The forearm of a prosthetic hand houses its battery and carries 50 N on the palm, 96 mm ahead of the forearm's front rim, back to the elbow. In mm from that rim on the arm's axis (x to the elbow, z up), the wrist's spigot is 60.8 across and 10 long, held at x 5 by four radial 2.2 screws, the first 16 degrees from the top toward +y and the rest 90 degrees apart; a 91 x 62 display case sits at x 62, z 33.6, screwed at x 31 and 85, y ±9, with its leads at x 50; a tray 56.8 wide, 2.4 thick, carrying a cell holder 59.2 wide and 17 high and, reaching 14.6 below it, two converters that lose 2 W, slides in from behind to x 14, underside z -12; the 8 mm elbow plate seats at x 113, with M4 screws at y ±14, z 25.8 and -28.3. Switch (19.2 x 12.9) and fuse (12.2) go at x 52 and 73, z 21.5, the charging jack (8.1) opposite at x 65, z 18. Splashes must run off; 20 a year.

Bending at the elbow plate is 50 N x 209 mm = 10.5 N m. On a plain tube of 70 mm with a 2 mm wall that is about 1.5 MPa, low enough to print the shell standing on its front rim in PETG, with the layers across the load.

The tray runs on two rails under full-length lips that hold the cell holder down. A stop at the front of each rail sets its depth, and a notch in each guide takes a catch.

There are no vents. The top is cut flat for the display case, and the one cable way through it stands in a collar 3.5 mm high, so water on the flat runs off past it.

Switch and fuse sit in a sunk panel with a 2 mm wall, which their snap-in clips can grip. Four bosses at the elbow take M4 inserts and taper forward into the wall, so that they print with little support.

The part in CadQuery (millimetres):

```python
"""Forearm shell. Blue shell with a flat for the display case, a way for the battery tray, a panel for switch and fuse, and four bosses for the elbow plate.

It is closed round the cells: the converters' 2 W leave through the wall, and what is spilt on the flat runs off past the collar of the cable way.

Drawn in the whole arm's coordinates: the front rim lies at x 48 and the arm's axis at z 39."""

import math
import cadquery as cq

WALL = 2
SMALL_CLEAR = 2.5
LARGE_PILOT = 2.3
ARM_Z = 39
WRIST_END = 48
SPIGOT_END = 58
ARM_END = 169
SPIGOT_R = 30.4
ARM_ROWS = [(WRIST_END, -34.2, 34.2, 5, 73.2, 2, ARM_Z), (72, -33.7, 33.7, 4.6, 73.4, 2.3, ARM_Z),
            (120, -34.6, 34.6, 2.6, 74.2, 2.4, ARM_Z), (ARM_END, -36.3, 36.3, 0, 75.5, 2.4, ARM_Z)]
RADIAL_X, RADIAL_SEAT, RADIAL_ANGLES = 53, 33.2, (16, 106, 196, 286)            # from the top toward +y
JACK_AT, JACK_GRIP = (113, 28, 57), 3                                           # snap-in 5.5 x 2.1 charging socket
TRAY_Z, TRAY_THICK, TRAY_HALF, TRAY_START, TRAY_PLAY = 27, 2.4, 28.4, 62, 0.3
CATCH_X = 154
PLATE_X, ELBOW_Z, ELBOW_RIM = 161, 37.75, 0.8
ELBOW_SCREWS, ELBOW_BOSS = [(u * 14, ELBOW_Z + v * 27) for v in (-1, 1) for u in (-1, 1)], 4.5
SWITCH_X, FUSE_X, PANEL_Y, PANEL_Z = 100, 121, -26.5, 60.5                      # in the thumb-side flank under the case, where the other hand reaches them
HOLDER = (76, 59.2, 17)
CASE_X = 110
CASE = (91, 62)
CASE_Z = 72.6
CASE_SCREWS = [(x, y) for x in (-31, 23) for y in (-9, 9)]
CASE_WAY, WAY_R, COLLAR = (-12, 0), 5, (1.2, 3.5)                               # the one cable way into the forearm, under the display case; its collar's wall and height


def radial(angle):
    """Place of a screw that joins forearm and wrist."""
    return cq.Location((RADIAL_X, 0, ARM_Z)) * cq.Location((0, 0, 0), (1, 0, 0), -angle) * cq.Location((0, 0, RADIAL_SEAT))


def block(x0, x1, y0, y1, z0, z1):
    return cq.Workplane("XY", origin=(x0, y0, z0)).box(x1 - x0, y1 - y0, z1 - z0, centered=False)


def section(x, y0, y1, z0, z1, n, mid):
    """The outline across x: y0 to y1 wide at height mid, z0 to z1 high; n is 2 for an ellipse and more for a fuller one."""
    y, half, edges = (y0 + y1) / 2, (y1 - y0) / 2, []
    for high in (z1 - mid, z0 - mid):
        turns = [k * math.pi / 400 for k in range(401)]
        fine = [cq.Vector(x, y + half * math.copysign(abs(math.cos(t)) ** (2 / n), math.cos(t)), mid + high * (math.sin(t) ** (2 / n) if 0 < k < 400 else 0)) for k, t in enumerate(turns)]
        run = [0]
        for a, b in zip(fine, fine[1:]):
            run.append(run[-1] + (b - a).Length)
        points = [fine[0]]
        for k in range(1, 12):
            s = run[-1] * k / 12
            i = sum(r <= s for r in run) - 1
            points.append(fine[i] + (fine[i + 1] - fine[i]) * ((s - run[i]) / (run[i + 1] - run[i])))
        points.append(fine[-1])
        ways = [cq.Vector(0, 0, math.copysign(run[-1] / 12, way * high)) for way in (1, -1)]
        edges.append(cq.Edge.makeSpline(points, tangents=ways, parameters=list(range(13)), scale=False))
    return cq.Wire.assembleEdges(edges)


def skin(rows, wall=0, past=0):
    """A smooth body through rows; with a wall, the room inside it, which runs past both ends."""
    reach = {0: -past, len(rows) - 1: past}
    return cq.Workplane(obj=cq.Solid.makeLoft([section(x + reach.get(k, 0), y0 + wall, y1 - wall, z0 + wall, z1 - wall, n, mid - wall / 4)
                                               for k, (x, y0, y1, z0, z1, n, mid) in enumerate(rows)]))


TRAY_TOP = TRAY_Z + TRAY_THICK
SWITCH_CUTOUT, FUSE_HOLE = (19.2, 12.9), 12.2


def way_sketch(z, grow=0):
    """The cable way, in the case's x and y."""
    width = 2 * (WAY_R + grow)
    return cq.Workplane("XY", origin=(CASE_X + CASE_WAY[0], CASE_WAY[1], z)).slot2D(2 * WAY_R + width, width)


jx, jy, jz = JACK_AT
lip, guide, panel_x = TRAY_TOP + HOLDER[2] + TRAY_PLAY, TRAY_HALF + TRAY_PLAY, (SWITCH_X - 11.5, FUSE_X + 8.5)
back = PANEL_Y + WALL

# rail with its guide and the tray's front stop, and the lip over the cell holder
rail_x = SPIGOT_END + 1.9
rail_length = CATCH_X + 3 - rail_x
rails = (
    cq.Workplane("YZ", origin=(rail_x, 0, 0))
    .polyline([(25.5, TRAY_Z), (25.5, TRAY_Z - 1.6), (35, TRAY_Z - 5), (35, TRAY_TOP - 0.3), (guide, TRAY_TOP - 0.3), (guide, TRAY_Z)]).close()
    .extrude(rail_length)
    .polyline([(25.5, TRAY_Z), (guide, TRAY_Z), (guide, TRAY_TOP - 0.3), (25.5, TRAY_TOP - 0.3)]).close()
    .extrude(TRAY_START - TRAY_PLAY - rail_x)
    .polyline([(28, lip), (35, lip), (35, lip + 1.8), (28, lip + 1.8)]).close()
    .extrude(rail_length)
    .mirror("XZ", union=True)
)
catches = block(CATCH_X - 3.3, CATCH_X + TRAY_PLAY, guide, guide + 1.5, TRAY_Z, TRAY_TOP).mirror("XZ", union=True)

room = (
    skin(ARM_ROWS, WALL, 1)
    .intersect(block(SPIGOT_END + 2, ARM_END + 2, -50, 50, -5, CASE_Z - 2.1))
    .union(cq.Workplane("YZ", origin=(WRIST_END - 1, 0, ARM_Z)).circle(SPIGOT_R + 0.2).extrude(SPIGOT_END - WRIST_END + 4))
    .cut(rails)
    .union(catches)
)
for x, y in CASE_SCREWS:
    room = room.cut(
        cq.Workplane("XZ", origin=(CASE_X + x, y, CASE_Z))
        .polyline([(0, -9), (3.2, -9), (6, -2), (6, 0), (0, 0)]).close()
        .revolve(360, (0, 0, 0), (0, 1, 0))
    )
for y, z in ELBOW_SCREWS:
    out = math.copysign(1, z - ELBOW_Z)
    room = room.cut(
        cq.Workplane("XZ", origin=(0, y, 0))
        .polyline([(PLATE_X, z - out * ELBOW_BOSS), (PLATE_X - 9, z - out * ELBOW_BOSS), (PLATE_X - 23, z + out * 10), (PLATE_X, z + out * 10)]).close()
        .extrude(ELBOW_BOSS, both=True)
    )
room = (
    room
    .cut(cq.Workplane("XZ", origin=(jx, jy - JACK_GRIP, jz)).circle(7).extrude(jy - JACK_GRIP - 40))
    .cut(
        cq.Workplane("XY", origin=(0, 0, PANEL_Z - 10))
        .polyline([(panel_x[0] - 12, -37), (panel_x[1] + 2, -37), (panel_x[1] + 2, back), (panel_x[0] - 1, back)]).close()
        .extrude(CASE_Z - PANEL_Z + 10)
    )
)

shell = (
    skin(ARM_ROWS)
    .faces(">X").edges().chamfer(ELBOW_RIM)
    .union(cq.Workplane("XZ", origin=(jx, jy + 1, jz)).circle(7.2).extrude(8))
    .union(block(*panel_x, PANEL_Y, PANEL_Y + 9, PANEL_Z - 8.2, PANEL_Z + 9).edges("|Y").fillet(2))
    .cut(
        cq.Workplane("XY", origin=(CASE_X, 0, CASE_Z))
        .rect(CASE[0] + 0.6, CASE[1] + 0.6).extrude(90 - CASE_Z)
        .edges("|Z").fillet(3.5)
    )
    .union(way_sketch(CASE_Z - 1, COLLAR[0]).extrude(COLLAR[1] + 1))
    .cut(room)
    .cut(cq.Workplane("XZ", origin=(jx, jy, jz)).circle(5.4).extrude(jy - 40))
    .cut(cq.Workplane("XZ", origin=(jx, jy - JACK_GRIP, jz)).circle(5).extrude(10 - JACK_GRIP))
    .cut(block(*panel_x, -40, PANEL_Y, PANEL_Z - 8.2, PANEL_Z + 9).edges("|Y").fillet(2))
    .cut(cq.Workplane("XZ", origin=(SWITCH_X, PANEL_Y, PANEL_Z)).rect(*SWITCH_CUTOUT).extrude(-WALL))
    .cut(
        cq.Workplane("XY", origin=(0, 0, PANEL_Z - 7))
        .polyline([(panel_x[0], back), (panel_x[1] - 2, back), (panel_x[1] + 7, back + 9), (panel_x[0], back + 9)]).close()
        .extrude(14)                                                            # room for their clips
    )
    .cut(way_sketch(60).extrude(20))
)

screw = (
    cq.Workplane("XZ")
    .polyline([(0, -3.5), (SMALL_CLEAR / 2, -3.5), (SMALL_CLEAR / 2, 0), (2.4, 0), (2.4, 3), (0, 3)]).close()
    .revolve(360, (0, 0, 0), (0, 1, 0))
)
for angle in RADIAL_ANGLES:
    shell = shell.cut(cq.Workplane(obj=screw.val().moved(radial(angle))))

result = (
    shell
    .cut(cq.Workplane("XZ", origin=(jx, jy, jz)).circle(8.1 / 2).extrude(JACK_GRIP + 1))
    .cut(cq.Workplane("XZ", origin=(FUSE_X, PANEL_Y, PANEL_Z)).circle(FUSE_HOLE / 2).extrude(-WALL))
    .cut(cq.Workplane("XY", origin=(CASE_X, 0, CASE_Z)).pushPoints(CASE_SCREWS).circle(LARGE_PILOT / 2).extrude(-9.5))
    .cut(cq.Workplane("YZ", origin=(PLATE_X, 0, 0)).pushPoints(ELBOW_SCREWS).circle(5 / 2).extrude(-7.5))
)
```
